Two links of an arm trainer meet at a floating elbow, built round an upright steel post. A part on each side of the post holds the links' common pin and the bolt of their levelling rods. Datum: pin axis, y to the rear, z up, in mm.

- Pin: 20 mm at (0, 0), its shank turned to 19.98 mm, pushed in from the right through both parts.
- Bolt: M12 at (85, 0).
- Post: tube 50 wide, 30 deep, 3 wall, standing between y = 40 and y = 70, from z = -62 to z = 455. The parts are joined to its two 30 mm sides, for good.
- Load: a rod pushes on the bolt with up to 7 kN, along z, and a link pulls on the pin with as much the other way.
- A slider on the post needs it free above z = 200.
- 40 a year, indoors.

Rod and link form a couple of 7 × 85 = 595 N m, and the plate has to hand it over to a thin-walled post. The weld is the critical place, so the outline is drawn round it.

The plate is 6 mm S235, laser cut, and welds to the steel post. It is a triangle with 22 mm radii round pin, bolt and a third point above them on the post's centre line. This gusset rises to z = 80 and makes the two upright welds about 96 mm long. With a 3 mm throat they see about 52 MPa. A straight bar, 44 mm high, would put about 155 MPa there.

The bolt presses on its hole with 7,000 / (12 × 6) = 97 MPa, which S235 stands. The pin's hole is 20 mm, with a 0.5 mm chamfer on the right-hand face, so the pin finds its way in. The pin has only 0.02 mm of play, which neither the laser nor the welding holds: both holes are cut to 18 mm, and once the plates are on the post they are bored in line and reamed to 20 H7 in one setting. One drawing serves both sides, as the pin enters both plates from the same direction.

The part in CadQuery (millimetres):

```python
"""Elbow cheek. Its gusset spreads the couple of link and rod along the post.

From the pin's axis, X runs to the rear and Y up; Z runs to the right, from the plate's left-hand face.
"""

import cadquery as cq

PIN_D = 20
CHEEK = 6
ROD_OFFSET = (85, 0)  # levelling rods behind the reach links
POST_D = 30
POST_FRONT = 40
ELBOW_EAR, ELBOW_GUSSET = 22, 80
LEAD_IN = 0.5
CLEAR = {3: 3.4, 4: 4.5, 5: 5.5, 6: 6.6, 8: 9, 12: 12.5}
ZERO = (0, 0)


outline = (
    cq.Workplane("XY")
    .polyline([ZERO, ROD_OFFSET, (POST_FRONT + POST_D / 2, ELBOW_GUSSET - ELBOW_EAR)])
    .close()
    .offset2D(ELBOW_EAR, "arc")
)

# the pin enters by the face at z = CHEEK
result = (
    outline.extrude(CHEEK)
    .faces(">Z")
    .workplane(origin=(0, 0, CHEEK))
    .cskHole(PIN_D, PIN_D + 2 * LEAD_IN, 90)
    .pushPoints([ROD_OFFSET])
    .hole(CLEAR[12])
)
```
